When a handling arm swivels too far, something under its turret must catch a steel slider in the base. That catch is the part to design; the turret will be machined to suit it.
- Turret: ductile iron with a flat underside. Metal is available from 175 to 224 mm from the swivel axis and up to 48 mm above the underside, and the catch is centred at 196.
- Slider: its horn reaches up to 2 mm below the underside, and the top of its body lies 20 mm below.
- Load: 26 kN sideways from the drive at either end of the turn, and 90 kN in a runaway, after which the catch must still be fit for use.
- It may not loosen or drop out, though it hangs downward.

A plain round pin does it: it meets the horn the same way from both sides and needs no clocking, and the turret needs only a bore. I make it 30 mm across, which leaves 6 mm of iron on the inner side.

It sticks out 17 mm. That overlaps the horn by 15 mm and stays 3 mm above the slider's body. In a runaway the force acts about 9.5 mm below the turret, so the pin bends with 90,000 × 9.5 / 2,650 = 320 MPa. Hardened and tempered 42CrMo4 takes that without a permanent set; soft mild steel would not.

The other 36 mm sit in the turret. The pin is ground 0.06 mm over its bore and pressed home, so no screw can work loose. It is turned, heat-treated, ground and blackened, and small lead-ins at both ends start it straight.

The model, in FreeCAD:

```python
"""Stop dog. z counts up from its lower end, 17 mm below the turret's underside, on the pin's own axis."""

import FreeCAD as App
import Part
from FreeCAD import Vector

LEAD_IN = 0.5
DOG_D = 30
DOG_L = 53
STOP_PRESS = 0.06

piece = Part.makeCylinder((DOG_D + STOP_PRESS) / 2, DOG_L, Vector(0, 0, 0), Vector(0, 0, 1))
rims = [e for e in piece.Edges if isinstance(e.Curve, Part.Circle)]

result = piece.makeChamfer(LEAD_IN, rims)
Part.show(result)
```
